An air cylinder rocks on two level steel pins, and this part holds one of them to the machine. Measured from the pin's axis, three 1/2-13 bolts arrive through the machine's cheek at 31.75 mm radius: ahead, above and behind. The pin is 25.35 mm in diameter and 25.4 mm long, with a 0.5 mm root radius at a flat shoulder, 76.2 mm high and 38.1 mm long along the cylinder, that turns with it; the shoulder stands 25.6 mm from the cheek. Each pin carries 1,743 N along the cylinder, and rocks slowly through 15° each way, greased, in dry dust. The shop needs 600 a year.

The part needs a plain bearing and three threads in a 25.6 mm gap. I make it 25.4 mm thick, which leaves 0.2 mm beside the turning shoulder.

On about 24 mm of effective length the pin presses at 1,743/(25.35 × 24) = 2.9 MPa. Aluminium 6061-T6 takes that with grease, so the 25.4 mm bore has no bush. The bore's 0.5 mm chamfer clears the pin's root radius.

The outline is 101.6 × 76.2 mm, with the bore 25.4 mm above the lower edge. That leaves at least 12.7 mm of metal round the bore and every bolt hole. It is a plain block milled from bar, with all four holes square to one face. The threaded holes run right through, so the bolts must end inside the block or the upper one can rub on the shoulder.

The part in build123d (millimetres):

```python
"""Pivot block."""

from math import cos, radians, sin
from build123d import *

IN = 25.4
EDGE = 0.5
PIN_D = 1 * IN
BLOCK_L = 4 * IN
BLOCK_H = 3 * IN
BLOCK_T = 1 * IN
BLOCK_BELOW = 1 * IN  # from the bore's axis to the lower face
BOLT_CIRCLE = 2.5 * IN
BOLT_ANGLES = (0, 90, 180)
BOLT_D = 0.5 * IN
BOLT_POINTS = [(BOLT_CIRCLE / 2 * cos(radians(a)), BOLT_CIRCLE / 2 * sin(radians(a))) for a in BOLT_ANGLES]

with BuildPart() as block:
    with BuildSketch():
        with Locations((0, BLOCK_H / 2 - BLOCK_BELOW)):
            Rectangle(BLOCK_L, BLOCK_H)
    extrude(amount=BLOCK_T)
    chamfer(block.edges().filter_by(Axis.Z), EDGE)
    Hole(PIN_D / 2)
    chamfer(block.faces().filter_by(Axis.Z).edges(), EDGE)
    with Locations(*BOLT_POINTS):
        Hole(BOLT_D / 2)

result = block.part
```
